- Closes a 2.5-inch solid-state drive from above and clamps its circuit board.
- Datum: middle of the drive's underside, y towards the connector end, z up.
- Outline 69.85 × 100.2 mm. Total height 14.5 to 15 mm, including a 0.1 mm label of 58 × 72.5 mm on top.
- Base: rim at z 7.9, walls 1.5 mm thick.
- Connector: fills a gap in the base's rear wall, from x −16.4 to 26 and from y 42.6 to the rear face, with its top at z 6.7.
- Board: upper side at z 6.7, bare but for the connector's two locks, 1.5 mm across, which stand 0.6 mm above it at (−14.4, 40.5) and (24, 40.5). It is supported from below at its four corners only. Soft pads push it up under chips round (−7, 20) and along y −10.
- Four M2 × 12 screws at (±27.6, −46) and (±30.9, 42.4), heads 3.8 mm across and 2 high, threaded into the base from z 5.5 down. They must not come through the underside, and the heads must not stand proud.
- It is handled, and sheds heat to passing air.
- Yearly need: 300,000.

If the lid touched both the base's rim and the board, casting tolerances would decide which one the screws clamp. So the lid seats on the board alone, with its four corners at z 6.7. The rim stops at z 8.1 and leaves a 0.2 mm seam. A spigot with 0.1 mm of play reaches 0.9 mm below the base's rim, which places the lid and covers the seam.

Die-cast aluminium A380 gives the screw bosses and the spigot in one shot, and conducts heat. The top is 1.5 mm thick at z 14.65, so with the label the drive is 14.75 mm high, in the middle of its tolerance.

Three posts, 3 mm across at the board, back it where the pads push up; without them it would bow between its corners.

Recesses 2.3 mm deep sink the screw heads 0.3 mm. The screws then end 0.35 mm above the underside. The top edge has a 1.4 mm chamfer.

The model, in FreeCAD:

```python
"""Drive lid."""

import math

import FreeCAD as App
import Part
from FreeCAD import Vector

SHORT_DRAFT, CORE_DRAFT = 1, 3  # shallow mouldings and the case; inside the case
DRIVE_W = 69.85
DRIVE_L = 100.2
DRIVE_H = 14.65
DRIVE_R = 2
CASE_WALL, CASE_FILLET, BOSS_R, SEAM = 1.5, 0.8, 3, 7.9
SEAM_GAP, SPIGOT_T, SPIGOT_PLAY = 0.2, 1.2, 0.1  # the lid seats on the board alone, and its spigot closes the seam
LID_RIM = SEAM + SEAM_GAP
LID_CHAMFER, RECESS_D, RECESS_DEPTH, LID_HOLE = 1.4, 4.2, 2.3, 2.5
CASE_SCREWS = [(side * x, y) for x, y in ((27.6, -46), (30.9, 42.4)) for side in (-1, 1)]
BOARD_Z = 5.5
BOARD_T = 1.2
BOARD_GAP = 0.3
BOARD_TOP = BOARD_Z + BOARD_T
CONTROLLER_AT = (-7, 20)
FLASH_Y = -10
FLASH_PITCH = 15
POSTS, POST_D = [(-FLASH_PITCH, FLASH_Y), (FLASH_PITCH, FLASH_Y), (CONTROLLER_AT[0], CONTROLLER_AT[1] + 4.6)], 3


def rounded_wire(corners, radius, inset, z):
    """A right-angled outline, counterclockwise, with round corners, moved in by inset."""
    arcs = []
    for i, (x, y) in enumerate(corners):
        corner = Vector(x, y, z)
        before = Vector(*corners[i - 1], z)
        after = Vector(*corners[(i + 1) % len(corners)], z)
        u = (corner - before).normalize()
        v = (after - corner).normalize()
        turn = 1 if u.cross(v).z > 0 else -1  # outer or inner corner
        r = radius - turn * inset
        centre = corner + (v - u) * radius
        arcs.append((centre - v * r * turn, centre + (u - v) * (turn * r / math.sqrt(2)), centre + u * r * turn))
        if turn < 0:
            start, middle, end = arcs[-1]
            arcs[-1] = (centre - v * r, centre + (u - v) * (r / math.sqrt(2)), centre + u * r)
    edges = []
    for i, (start, middle, end) in enumerate(arcs):
        edges.append(Part.Arc(start, middle, end).toShape())
        edges.append(Part.LineSegment(end, arcs[(i + 1) % len(arcs)][0]).toShape())
    return Part.Wire(edges)


def drafted(corners, radius, z, height, draft):
    """A block on a rounded outline that narrows from z over the height, up or down."""
    inset = abs(height) * math.tan(math.radians(draft))
    base = rounded_wire(corners, radius, 0, z)
    end = rounded_wire(corners, radius, inset, z + height)
    return Part.makeLoft([base, end], True, True)


def top_edges(solid):
    """The edges round the highest face."""
    return max(solid.Faces, key=lambda face: face.CenterOfMass.z).Edges


def case_block(rim, top):
    """The outside of a half of the case, from its rim to the height top."""
    x, y = DRIVE_W / 2, DRIVE_L / 2
    outline = [(-x, -y), (x, -y), (x, y), (-x, y)]
    return drafted(outline, DRIVE_R, rim, top - rim, SHORT_DRAFT)


def case_room(bosses, z, height, wall=CASE_WALL):
    """The inside of the case, round bosses that run out into the nearest corner."""
    x, y = DRIVE_W / 2 - wall, DRIVE_L / 2 - wall
    outline = []
    for sx, sy in ((-1, -1), (1, -1), (1, 1), (-1, 1)):
        corner = [(sx * x, sy * y)]
        for bx, by in bosses:
            if bx * sx > 0 and by * sy > 0:
                inner_x, inner_y = bx - sx * BOSS_R, by - sy * BOSS_R
                corner = [(sx * x, inner_y), (inner_x, inner_y), (inner_x, sy * y)]
        outline += corner if sx * sy > 0 else corner[::-1]
    return drafted(outline, 1.4, z, height, CORE_DRAFT)


stock = 0

lid = case_block(LID_RIM, DRIVE_H)
lid = lid.makeChamfer(LID_CHAMFER - stock, top_edges(lid))

spigot = case_room([], LID_RIM, BOARD_TOP - LID_RIM, CASE_WALL + SPIGOT_PLAY)
lid = lid.fuse(spigot)

height = DRIVE_H - CASE_WALL - BOARD_TOP
room = case_room(CASE_SCREWS, BOARD_TOP, height, CASE_WALL + SPIGOT_PLAY + SPIGOT_T)
room = room.makeFillet(CASE_FILLET, top_edges(room))
lid = lid.cut(room)

# only its four corners press the board down
gap = case_room(CASE_SCREWS, BOARD_TOP, BOARD_GAP, 0)
lid = lid.cut(gap)

# they back the board against the thermal pads
post_top_r = POST_D / 2 + height * math.tan(math.radians(CORE_DRAFT))
posts = [Part.makeCone(POST_D / 2, post_top_r, height, Vector(x, y, BOARD_TOP)) for x, y in POSTS]
lid = lid.multiFuse(posts)

seat = DRIVE_H - RECESS_DEPTH
screw_hole = Part.makeCone(LID_HOLE / 2, LID_HOLE / 2 + 0.15, seat - BOARD_TOP, Vector(0, 0, BOARD_TOP)).fuse(
    Part.makeCone(RECESS_D / 2, RECESS_D / 2 + 0.1, DRIVE_H + 1 - seat, Vector(0, 0, seat))
)
for x, y in CASE_SCREWS:
    lid = lid.cut(screw_hole.translated(Vector(x, y, 0)))

result = lid.removeSplitter()
Part.show(result)
```
